A sideways thruster tunnel crosses an underwater vehicle, and this duct leads it from the frame to the hull's port side. Measure from the tunnel's axis and the outer face of a 12 mm frame rail. The rail has a hole of 116.6 mm, in which the tunnel's 110 mm bore ends 6.2 mm below the face, and four M6 threads on a 173 mm circle, above, below, before and behind. The curved skin's inner face is 300 mm further out. Its mouth there is an oval, 116 mm long and 62 mm high, centred 19 mm above the axis. Two M6 skin screws, 82 mm before and behind the mouth's middle and 30 mm above the axis, need something to hold them. Flow runs both ways at 60 N of thrust. Six a year.

The passage changes from a round of 110 mm to an oval of 116 × 62 mm and climbs 19 mm, so no pipe or turned piece will do. I sinter it in PA12 with a 3 mm wall, and no tool is needed for six a year.

The area falls from 9,500 to 5,650 mm². I spread that over nearly the full length, with little change near either end, so that the stream is squeezed gradually on its way out and widens gradually on its way in.

At the rail a flange 186 mm across and 5 mm thick takes the four M6 screws. A spigot 116 mm wide enters the rail's hole by 5.7 mm and stops 0.5 mm short of the tunnel's end. Behind the flange the wall is thickened, as the screws' pull bends it there.

The outer end follows the skin with 0.3 mm of play. An ear 20 mm high reaches past the mouth on both sides, with 8 mm holes for M6 threaded inserts. The usual M6 insert for plastic needs that size, and a hole of 7 mm would be 1 mm too small for it. At least 4.5 mm of ear is left round each hole, as they slant about 10° to stand square to the skin.

The part in build123d (millimetres):

```python
"""Fore port duct, in the hull's coordinates: x aft from the bow, y to starboard, z up from the seam between deck and belly.
The tunnel's axis lies at x = 772, z = -12, and the rail's outer face at y = -232."""

import functools
from collections import namedtuple
from build123d import *

PORT, STARBOARD = SIDES = (-1, 1)
DECK, BELLY = 1, -1
WALL = 6
LINES = [  # x, half beam, deck height, belly depth, belly fullness (0 a vee, 1 as square as the deck)
    (0, 262, 8, 8, 1), (4, 310, 18, 18, 1), (25, 365, 30, 31, 0.95), (90, 430, 50, 61, 0.7), (220, 477, 72, 121, 0.35), (420, 513, 86, 205, 0.1),
    (660, 535, 96, 278, 0), (940, 546, 107, 304, 0), (1240, 546, 104, 302, 0), (1530, 542, 87, 274, 0.1), (1780, 510, 66, 207, 0.25),
    (1980, 446, 44, 122, 0.5), (2110, 393, 30, 59, 0.8), (2170, 360, 28, 33, 1), (2196, 330, 20, 20, 1), (2200, 300, 9, 9, 1)]
TUNNEL_X, TUNNEL_Z = (772, 1372), -12
MOUTH_SIZE, MOUTH_Z = (116, 62), (7, -8)
MOUTH_EAR = (82, 18)  # from the fore mouth's middle, above the seam
PLATE = 12
RAIL_IN = 220
RAIL_OUT = RAIL_IN + PLATE
BORE, DUCT_WALL, SOCKET, FLANGE = 110, 3, 6, 5
RING_OD, RING_HALF, RING_PCD = 186, 24, 173
SIDE_PLATE = 18
RING_END = RING_HALF + SIDE_PLATE
PITCH = {3: 0.5, 4: 0.7, 5: 0.8, 6: 1, 8: 1.25, 12: 1.5, 16: 1.5, 20: 1.5}
CLEAR = {3: 3.4, 4: 4.5, 5: 5.5, 6: 6.6, 8: 9}
SINK, HEAD_SUNK = 2.24, 0.4  # ISO 10642 head over its thread, and its depth under the skin
X, Y, Z = Vector(1, 0, 0), Vector(0, 1, 0), Vector(0, 0, 1)
Bore = namedtuple("Bore", "at along d depth thread sink flat under", defaults=(0, 0, False, 0))


def plain(at, along, d, depth, **more):
    return Bore(Vector(at), Vector(along), d, depth, **more)


def tap_drill(d):
    return round(d - PITCH[d] + 0.01, 1)


def around(radius, count, start=0, z=0):
    return [Vector(radius, 0, z).rotate(Axis.Z, start + 360 * k / count) for k in range(count)]


def moved(bores, place):
    return [b._replace(at=(place * Pos(b.at)).position, along=(place * Pos(b.along)).position - place.position) for b in bores]


def section(*points):
    """Half a section, radius and height, to revolve about Z."""
    with BuildSketch(Plane.XZ) as sketch:
        Polygon(*points, align=None)
    return sketch.sketch


def bore(bores):
    """Cuts these holes from the part in hand, each with its thread, countersink and drill point."""
    cutters = []
    for b in bores:
        r = (tap_drill(b.d) if b.thread else b.d) / 2
        rim = [(b.sink / 2 + 1, -1)] if b.under else [(b.sink / 2, -4), (b.sink / 2, 0)]
        mouth = [*rim, (b.d / 2, (b.sink - b.d) / 2)] if b.sink else [(b.d / 2, -2)]
        step = [(b.d / 2, b.thread), (r, b.thread)] if b.thread else []
        outline = [(0, mouth[0][1]), *mouth, *step, (r, b.depth), (0, b.depth + (0 if b.flat else 0.6 * r))]
        cutter = Solid.revolve(Face(Wire.make_polygon([(u, 0, v) for u, v in outline])), 360, Axis.Z)
        cutters.append(Plane(b.at, z_dir=b.along).location * (cutter.transform_geometry(Matrix()) if b.under else cutter))  # as a spline where it meets the lofted skin
    add(cutters, mode=Mode.SUBTRACT)


SPANS = len(LINES) - 1
FAIRED = [[2 * a - b for a, b in zip(*LINES[:2])], *LINES, [2 * b - a for a, b in zip(*LINES[-2:])]]


def station(u):
    """The lines, faired by a cubic B-spline; u counts rows from the bow."""
    i = min(max(int(u), 0), SPANS - 1)
    t = u - i
    weights = ((1 - t) ** 3, 3 * t ** 3 - 6 * t * t + 4, -3 * t ** 3 + 3 * t * t + 3 * t + 1, t ** 3)
    return [sum(w * row[k] for w, row in zip(weights, FAIRED[i:])) / 6 for k in range(5)]


def outside(half, u, t):
    """A point of the starboard skin; t runs from the seam (0) to the centreline (1)."""
    x, beam, deck, belly, full = station(u)
    full = 1 if half == DECK else full
    lean, rise, spread = 0.02 - 0.008 * full, 0.45 + 0.47 * full, 0.15 + 0.77 * full
    w = ((1 - t) ** 3, 3 * t * (1 - t) ** 2, 3 * t * t * (1 - t), t ** 3)
    return Vector(x, beam * (w[0] + w[1] * (1 - lean) + w[2] * spread), (deck if half == DECK else -belly) * (w[1] * rise + w[2] + w[3]))


def normal(half, u, t, e=0.001):
    return (outside(half, u + e, t) - outside(half, u - e, t)).cross(outside(half, u, t + e) - outside(half, u, t - e)).normalized() * -half


def root(rising, low, high):
    for _ in range(22):
        middle = (low + high) / 2
        low, high = (low, middle) if rising(middle) > 0 else (middle, high)
    return low


@functools.cache
def spot(half, x, y=None, z=None, t=None, inset=0):
    """The point at x and one of y, z or t that lies inset inside the skin, and the skin's normal there."""
    n = Vector()
    for _ in range(4 if inset else 1):
        u = root(lambda v: station(v)[0] - x - n.X * inset, 0, SPANS)
        if y is not None:
            t = root(lambda v: abs(y) + n.Y * inset - outside(half, u, v).Y, 0, 1)
        elif z is not None:
            t = root(lambda v: half * (outside(half, u, v).Z - z - n.Z * inset), 0, 1)
        n = normal(half, u, t)
    p = outside(half, u, t) - n * inset
    return (mirrored(p), mirrored(n)) if y is not None and y < 0 else (p, n)


def mirrored(v, side=PORT):
    return Vector(v.X, side * v.Y, v.Z)


def flank(x0, x1, inset, side):
    """A length of the hull's side near the seam, for the pieces that are shaped to it."""
    sections = []
    for k in range(5):
        x = x0 + (x1 - x0) * k / 4
        points = [Vector(x, side * spot(DECK if z > 0 else BELLY, x, z=z, inset=inset)[0].Y, z) for z in (-100, -80, -62, -46, -32, -20, -10, 0, 10, 20, 32, 45, 60)]
        back = [points[-1], Vector(x, side * 470, 90), Vector(x, 0, 90), Vector(x, 0, -130), Vector(x, side * 400, -130), points[0]]
        sections.append(Wire([Edge.make_spline(points, parameters=[p.Z for p in points]), *Wire.make_polygon(back, close=False).edges()]))
    return Solid.make_loft(sections)


def skin_screw(half, x, d, y=None, z=None, plate=Vector(), hold=13):
    """A countersunk hole, as square to the skin as the plate behind it (given by its normal) allows. The head's middle lies just under the skin."""
    p, n = spot(half, x, y, z, inset=0 if plate.length else hold)
    slant = n.dot(plate)
    along, under = (plate * slant - n).normalized(), round(0.2 + HEAD_SUNK + abs(slant) * (SINK * d + 1) / 2, 1)  # from the skin's highest point at the rim
    return plain((p if plate.length else p + n * hold) - along * (under - HEAD_SUNK), along, CLEAR[d], WALL + 3, sink=SINK * d + 2 * under, under=under)


def ear_screws():
    return [skin_screw(DECK, TUNNEL_X[0] + k * MOUTH_EAR[0], 6, z=MOUTH_EAR[1]) for k in (-1, 1)]


SWAY_SIDE = (STARBOARD, PORT)  # where each tunnel has its thruster


def duct_start(k, side):
    return RAIL_OUT + 2 * RING_END * (side == SWAY_SIDE[k])


k = 0
side = PORT

x, start = TUNNEL_X[k], duct_start(k, side)
facing = lambda y, z: Plane((x, side * y, z), X, Y * side)
oval = [(start + 16, 0), (start + 50, 0.04), ((start + 520) / 2, 0.5), (490, 0.96), (560, 1)]  # y, and how far the round has become the oval

def passage(wall):
    with BuildPart() as part:
        for y, f in oval:
            with BuildSketch(facing(y, TUNNEL_Z + f * (MOUTH_Z[k] - TUNNEL_Z))):
                Ellipse(BORE / 2 + f * (MOUTH_SIZE[0] - BORE) / 2 + wall + 0.01, BORE / 2 + f * (MOUTH_SIZE[1] - BORE) / 2 + wall)
        loft()
    return part.part

with BuildPart() as duct:
    add(passage(DUCT_WALL))
    if k == 0:
        with BuildSketch(Plane((x, side * 505, MOUTH_EAR[1]), X, Y * side)):
            SlotOverall(2 * MOUTH_EAR[0] + 20, 20)
        extrude(amount=50)
    add(passage(0), mode=Mode.SUBTRACT)
    add(flank(x - 110, x + 110, WALL + 0.3, side), mode=Mode.INTERSECT)
    with Locations(facing(start, TUNNEL_Z)):
        add(revolve(section((BORE / 2 - 0.3, 0.3 - SOCKET), (BORE / 2 + DUCT_WALL - 0.7, 0.3 - SOCKET), (BORE / 2 + DUCT_WALL, 1 - SOCKET), (BORE / 2 + DUCT_WALL, 0), (RING_OD / 2, 0), (RING_OD / 2, FLANGE),
                            (BORE / 2 + 8, FLANGE), (BORE / 2 + DUCT_WALL + 1, 20), (BORE / 2 - 0.3, 20)), Axis.Z, mode=Mode.PRIVATE))
    bore(moved([plain(p, -Z, CLEAR[6], FLANGE + 1) for p in around(RING_PCD / 2, 4, 0, FLANGE)], facing(start, TUNNEL_Z).location))
    if k == 0:
        bore([plain(mirrored(b.at, side), mirrored(b.along, side), 8, WALL + 14, flat=True) for b in ear_screws()])  # for M6 inserts

result = duct.part
```
